Between the base of a linear axis and its belt housing lies this plate, which closes the end and lets one sensor cable out. The base is 135 mm wide with sides 42 high, and has M3 threads at y ±62.5, 7 and 37 above the bed. Housing screws (M5 at y ±27, heights 25 and 58) and 5 mm dowels (y ±27, height 41.5) pass through to a block behind; so does a 24 mm lock nut at height 37. The outline follows that block (±57 up to 51) and a roof: crown 75.5, creases ±28 at 73, sloping to 66.5 at ±51. The 4.8 mm cable arrives at y 5, height 13.5, with its plug already fitted, and must leave at the +y flank, gripped by a 6.8 mm rubber sleeve. M3 nuts enter the base's flank slots at height 17, 4.5 deep. The bed must stay untouched. Make 600 a year.

The plug is already on the cable, so a hole just wide enough for the cable would not do. I leave a gate 24 mm wide, up to 18 mm above the bed and open at the bottom, and the plate slides on with the cable in place.

From there a square groove, 6.4 mm, runs in the outer face to the +y edge. The housing closes it, and the 6.8 mm sleeve is squeezed by 0.4 mm, which takes a pull on the cable. The groove climbs at 17 degrees: so it passes under the housing's lower M5 hole and then between the nut notch and the upper M3 screw.

The groove sets the thickness: 10 mm leaves 3.6 behind it. With a groove, counterbores and an exact outline on flat stock, milling in 6061-T6 suits. The M3 heads sink until 2 mm remain, so the housing seats flat. A 30 mm bore clears the lock nut, and the lower edge stays 0.6 mm above the bed.

The part in build123d (millimetres):

```python
"""End plate."""

import math
from build123d import *

CLEARANCE = {3: 3.4, 4: 4.5, 5: 5.5, 6: 6.6}
COUNTERBORE = {3: 6.2, 4: 7.5, 5: 9, 6: 11}
LEAD_IN = 0.5  # chamfer at bores and spigots
WIDTH = 135
PLATE_T = 10
AXIS_Z = 37  # screw and motor shaft
END_LIFT = 0.6  # end cap, end plate and belt housing stay so far above the machine, so that only the base seats on it
WALL_Z = 42
TSLOT_Z = 17
TSLOT_DEEP = 4.5
END_SCREWS = [(side * 62.5, z) for side in (-1, 1) for z in (7, 37)]
END_SCREW_GRIP = 2
COVER_W = 102
CROWN_Z = 75.5
CREASE = (28, 73)
EAVES_Z = 66.5
SHOULDER_Y, SHOULDER_Z = 57, 51
NECK_Y = 50
INNER_R, OUTER_R = 2.5, 2
NOTCH_W, NOTCH_DEEP = 6, TSLOT_DEEP + INNER_R  # lets ISO 4032 M3 nuts into the T-slots: its round corners lie behind them
DOWEL_SLIP = 0.02
HOUSING_SCREWS = [(side * 27, z) for side in (-1, 1) for z in (25, 58)]
HOUSING_DOWELS = [(side * 27, 41.5) for side in (-1, 1)]
HOUSING_DOWEL = (5, 20)
PLATE_BORE = 30
GATE_Y, GATE_W, GATE_H, GATE_R = 10, 24, 18, 5  # open below, so that the end plate goes on over the sensor cable
DUCT_START, DUCT_ANGLE, DUCT_W = (20, 14), 17, 6.4  # the cable's square groove from there to the plate's +y edge, closed by the housing
FORWARD = Plane.YZ.location  # turns z toward the belt housing
BACKWARD = FORWARD * Rot(0, 180, 0)


def facing(way, x, places):
    """Places (y, z) on the cross face at x, which looks that way."""
    return [Pos(x, y, z) * way for y, z in places]


def duct_point(along, above=0):
    """The place (y, z) so far along the sensor cable's groove, and so far above its middle."""
    cos, sin = math.cos(math.radians(DUCT_ANGLE)), math.sin(math.radians(DUCT_ANGLE))
    return DUCT_START[0] + along * cos - above * sin, DUCT_START[1] + along * sin + above * cos


def corners(sketch, *places):
    """The vertices of a symmetric sketch at these places and their mirror images."""
    return [v for v in sketch.vertices() if any(math.dist((abs(v.X), v.Y), place) < 0.01 for place in places)]


class Bore(BasePartObject):
    """A plain hole into the face, with a lead-in if asked."""

    def __init__(self, d, deep, lead_in=0):
        hole = Solid.make_cylinder(d / 2, deep, Plane.XY.offset(-deep))
        if lead_in:
            hole += Solid.make_cone(d / 2, d / 2 + lead_in, lead_in, Plane.XY.offset(-lead_in))
        super().__init__(hole, mode=Mode.SUBTRACT)


def roof_z(y):
    """Height of the cover's slope between crease and eaves."""
    return CREASE[1] + (EAVES_Z - CREASE[1]) * (y - CREASE[0]) / (COVER_W / 2 - CREASE[0])


def end_outline():
    """The outline of end cap and end plate: base, shoulders and the cover's arch."""
    side = WIDTH / 2
    notch = [(side, TSLOT_Z - NOTCH_W / 2), (side - NOTCH_DEEP, TSLOT_Z - NOTCH_W / 2), (side - NOTCH_DEEP, TSLOT_Z + NOTCH_W / 2), (side, TSLOT_Z + NOTCH_W / 2)]
    steps = [(side, WALL_Z), (SHOULDER_Y, WALL_Z), (SHOULDER_Y, SHOULDER_Z), (NECK_Y, SHOULDER_Z), (NECK_Y, roof_z(NECK_Y))]
    with BuildSketch(Plane.YZ) as outline:
        with BuildLine():
            Polyline((side, END_LIFT), *notch, *steps, CREASE)
            mirror(about=Plane.YZ)
            Line((-side, END_LIFT), (side, END_LIFT))
            ThreePointArc(CREASE, (0, CROWN_Z), (-CREASE[0], CREASE[1]))
        make_face()
        fillet(corners(outline, *notch[1:3], *steps[1::2]), INNER_R)
        fillet(corners(outline, (side, END_LIFT), *steps[::2]), OUTER_R)
    return outline.sketch


def plate_outline():
    with BuildSketch(Plane.YZ) as outline:
        add(Plane.YZ.to_local_coords(end_outline()))
        with Locations((GATE_Y, 0)):
            RectangleRounded(GATE_W, 2 * GATE_H, GATE_R, mode=Mode.SUBTRACT)
        fillet(corners(outline, *[(abs(GATE_Y + side * GATE_W / 2), END_LIFT) for side in (-1, 1)]), OUTER_R)
    return outline.sketch


with BuildPart() as plate:
    extrude(plate_outline(), amount=PLATE_T, dir=(1, 0, 0))
    with BuildSketch(Plane.YZ.offset(PLATE_T)):
        with Locations(duct_point(WIDTH / 4 - DUCT_W)):
            Rectangle(WIDTH / 2, DUCT_W, rotation=DUCT_ANGLE)
    extrude(amount=-DUCT_W, mode=Mode.SUBTRACT)
    with Locations(*facing(FORWARD, PLATE_T, [(0, AXIS_Z)])):
        Bore(PLATE_BORE, PLATE_T)
    with Locations(*facing(FORWARD, PLATE_T, END_SCREWS)):
        Bore(COUNTERBORE[3], PLATE_T - END_SCREW_GRIP)
        Bore(CLEARANCE[3], PLATE_T)
    with Locations(*facing(FORWARD, PLATE_T, HOUSING_SCREWS)):
        Bore(CLEARANCE[5], PLATE_T)
    with Locations(*facing(BACKWARD, 0, HOUSING_DOWELS)):
        Bore(HOUSING_DOWEL[0] + DOWEL_SLIP, PLATE_T, LEAD_IN)

result = plate.part
```
